- **Job:** four of these sliding pieces keep a vehicle's lifting deck in line. Each is screwed to the deck and runs in an upright slot in a fixed steel plate.
- **Slot:** 16 mm wide, with round ends, in a 6 mm plate that lies on a solid wall.
- **Deck bracket:** its inner face passes 4.5 mm outside the plate. An M6 screw comes through it from outside. Three 0.5 mm shims normally lie between bracket and shoe.
- **Side play:** 0.5 mm between shoe and plate.
- **Motion:** 40 mm up and down at every lift, without regular greasing.
- **Load:** up to 2.1 kN along the vehicle in a hard stop, if one shoe takes it all.
- **Assembly:** the shoe waits in its slot while the deck comes down past it. Nobody can then reach it to hold it against the screw's torque.
- **Number:** 400 a year.

Sliding on steel with little grease calls for phosphor bronze. The shoe is turned, tapped M6 right through and parted off, and then its tongue is milled, with two flats and round ends.

The flats are 15.8 mm apart, 0.2 mm less than the slot. They do two jobs. They take the braking push on a surface instead of a line: 2,100 N / (8 × 5.2 mm) = 50 MPa. They also stop the shoe from turning while its screw is tightened.

Outside the slot sits a round shoulder, 25 mm wide and 2.5 mm thick. With 1.5 mm of shims it leaves the 0.5 mm of play: 4.5 − 1.5 − 2.5. Before the deck arrives, the shoe is pushed home until the shoulder touches the plate. Its back then stands 2 mm clear of the bracket, and a 1.5 mm chamfer leads the bracket past if the shoe has crept out.

The whole shoe is 8.2 mm long, so even when pushed home it stays 0.3 mm off the wall.

The part in CadQuery (millimetres):

```python
"""Guide shoe. Its flats take the load's braking, and hold it while its screw is tightened."""

import cadquery as cq

WIDTH = 641
HALF = WIDTH / 2
PLATE = 4
WALL_X = 296
WALL_OUT = WALL_X + PLATE
GUIDE_T = 6
GUIDE_W = 16
GUIDE_FLAT = 8
GUIDE_PLAY = 0.5
GUIDE_SHIMS, GUIDE_SHIM_T = 3, 0.5  # from none to six behind each shoe centre the deck and set its side play
DECK_T = 5
BRACKET_T = 5
BRACKET_X = HALF - DECK_T - BRACKET_T
SHOE_X = BRACKET_X - GUIDE_SHIMS * GUIDE_SHIM_T

SHOE_D, SHOE_LEAD, SHOE_FLANGE, SHOE_L = 25, 1.5, SHOE_X - WALL_OUT - GUIDE_T - GUIDE_PLAY, SHOE_X - WALL_OUT - GUIDE_PLAY - 0.3

# Pushed home, it sits in its slot by its own weight and stands 2 mm back from the bracket that comes down past its chamfer
result = (
    cq.Workplane("XY")
    .circle(SHOE_D / 2)
    .extrude(-SHOE_FLANGE)
    .faces(">Z")
    .edges()
    .chamfer(SHOE_LEAD)
    .faces("<Z")
    .workplane()
    .slot2D(GUIDE_FLAT + GUIDE_W - 0.2, GUIDE_W - 0.2, 90)
    .extrude(SHOE_L - SHOE_FLANGE)
    .faces("<Z")
    .workplane()
    .hole(6)
)
```
